- Grips a hand welding gun and lets it lean 25° either way before being locked. Datum: the gun's axis, at the clamp's mid-height; the pivot's axis is x.
- Gun: held in a slit insulating sleeve, 21.96 outside and 32 long under its rim.
- Holder plate: 6 thick, near face at x 51, with a 10 mm pivot hole on the x axis. It also has an arc slot, 5.5 wide, at radius 16 on the −y side.
- Pivot washer 18 across with an M6 screw; lock washer with an M5 screw.
- A hand lever with an M6 stud, 32 long, is worked from the −x side.
- Load: 3 kg of gun and cable, about 3 N m round the pivot.
- Guns are swapped without tools, beside the arc. 300 a year.

One milled 6061-T6 piece joins a split jaw to a tang that reaches the holder, so no joint lies between jaw and pivot. The jaw is 40 wide and 32 high, the sleeve's length, with a 22 bore and 5 mm of wall behind it.

A 2 mm slit opens the jaw toward +y and is cut last, so the bore is finished while the block is still stiff. The lever's stud passes a 6.6 hole in one cheek and threads into the other, 18.5 from the gun's axis.

The pivot is a 9.96 pin milled on the tang. It is 6.1 long for a 6 mm plate, so the washer seats on the pin and the clamp still swings with its screw tight. Locking is left to an M5 thread at radius 16: 3 N m needs 190 N of friction there, or about 950 N of clamping at 0.2, which an M5 gives easily.

CAD program (FreeCAD, mm):

```python
"""Gun clamp."""

import FreeCAD as App
import Part
from FreeCAD import Vector

X = Vector(1, 0, 0)
Z = Vector(0, 0, 1)
PITCH = {3: 0.5, 4: 0.7, 5: 0.8, 6: 1.0, 8: 1.25, 10: 1.5}
CLEAR = {3: 3.4, 4: 4.5, 5: 5.5, 6: 6.6, 8: 9.0}
LEAD_IN = 0.4
RUN = 0.04
HOLDER_T = 6
LOCK_R = 16
GUN_X = -51
PIVOT_PIN = (10, HOLDER_T + 0.1)  # its washer seats on the pin, so the clamp swings freely
JAW_W, JAW_H, JAW_END, JAW_LEVER_Y, JAW_SLIT = 40, 32, 28, 18.5, 2
GUN_BORE = 22


def hole(body, spot, way, d, depth, lead=0):
    body = body.cut(Part.makeCylinder(d / 2, depth, spot, way))
    if lead:
        body = body.cut(Part.makeCone(d / 2 + lead, d / 2, lead, spot, way))
    return body


def tapped(body, spot, way, m, depth):
    """A blind thread, drilled three pitches deeper."""
    body = hole(body, spot, way, m, depth)
    return hole(body, spot, way, m - PITCH[m], depth + 3 * PITCH[m])


def uprights(body):
    return [e for e in body.Edges if e.BoundBox.ZLength > JAW_H - 0.1]


x, back, tang = JAW_W / 2, -GUN_BORE / 2 - 5, -LOCK_R - 6
plan = [(-x, back), (x - 6, back), (x, tang), (-GUN_X, tang), (-GUN_X, 7), (x, 7), (x, JAW_END), (-x, JAW_END)]
outline = Part.makePolygon([Vector(px, py, -JAW_H / 2) for px, py in plan + plan[:1]])
clamp = Part.Face(outline).extrude(Z * JAW_H)
clamp = clamp.makeFillet(14, [e for e in uprights(clamp)
                              if abs(e.CenterOfMass.x + x) < 0.1 and e.CenterOfMass.y < 0])
clamp = clamp.makeFillet(6.5, [e for e in uprights(clamp)
                               if 0 < e.CenterOfMass.x < x + 1 and e.CenterOfMass.y < 8])

clamp = clamp.fuse(Part.makeCylinder((PIVOT_PIN[0] - RUN) / 2, PIVOT_PIN[1], Vector(-GUN_X, 0, 0), X))
clamp = hole(clamp, Vector(0, 0, JAW_H / 2), -Z, GUN_BORE, JAW_H, LEAD_IN)
clamp = clamp.cut(Part.makeBox(JAW_SLIT, JAW_END, JAW_H, Vector(-JAW_SLIT / 2, 0, -JAW_H / 2)))
clamp = hole(clamp, Vector(-x, JAW_LEVER_Y, 0), X, CLEAR[6], x)
clamp = hole(clamp, Vector(0, JAW_LEVER_Y, 0), X, 6, x)
clamp = tapped(clamp, Vector(PIVOT_PIN[1] - GUN_X, 0, 0), -X, 6, 20)
clamp = tapped(clamp, Vector(-GUN_X, -LOCK_R, 0), -X, 5, 11)

result = clamp.removeSplitter()
Part.show(result)
```
